Four posts hold the upper deck of a small quadcopter above its main plate. We need 8,000 a year.

1. From the main plate's top face, a column of circuit boards rises 30.4 mm between the posts.
2. Two camera side plates, 35.04 mm tall, stand between the same decks. The upper deck must nip them by about 0.04 mm.
3. An M3 x 8 screw enters each end, through 2.5 mm of plate below and 2 mm above.
4. On the two rear posts, elastic collars with a 4.7 mm bore are stretched over the top 13 mm and must grip.
5. The upper deck carries an action camera, which presses on all four with 10 N together. Crashes load them harder, by an unknown amount.

The camera plates settle the length: 35.04 less the 0.04 nip is 35 mm, which also leaves 4.6 mm above the boards. Because that nip is so small, both ends must be faced true, so the post is turned from 6061-T6 aluminium bar.

A diameter of 5 mm leaves 1 mm of wall round an M3 thread, and stretches the 4.7 mm collars by about 6%, enough to grip. The screws reach 5.5 mm in at the bottom and 6 mm at the top. I tap both ends 7 mm deep and drill 9.5 mm, so a screw never bottoms and either end can go up. About 14 mm in the middle stays solid. Small 0.2 mm chamfers take the burr off the ends and help the collars on.

CAD program (build123d, mm):

```python
"""Post."""

from build123d import *

POST_D, POST_L, POST_THREAD, POST_DRILL = 5, 35, 7, 9.5
UP = (Align.CENTER, Align.CENTER, Align.MIN)


def revolved(profile, mode=Mode.ADD):
    """Turns a profile of (radius, z) about z, into the piece being built."""
    with BuildSketch(Plane.XZ, mode=Mode.PRIVATE) as section:
        Polygon(*profile, align=None)
    revolve(section.sketch, Axis.Z, mode=mode)


def tapped(d, core, thread, drilled):
    """Profile of a blind tapped hole that runs up from z = 0."""
    return [(0, 0), (d / 2, 0), (d / 2, thread), (core / 2, thread), (core / 2, drilled), (0, drilled + 0.3 * core)]


hole = tapped(3, 2.5, POST_THREAD, POST_DRILL)
with BuildPart() as post:
    Cylinder(POST_D / 2, POST_L, align=UP)
    chamfer(post.edges().filter_by(GeomType.CIRCLE), 0.2)
    revolved(hole, Mode.SUBTRACT)
    revolved([(r, POST_L - z) for r, z in hole], Mode.SUBTRACT)

result = post.part
```
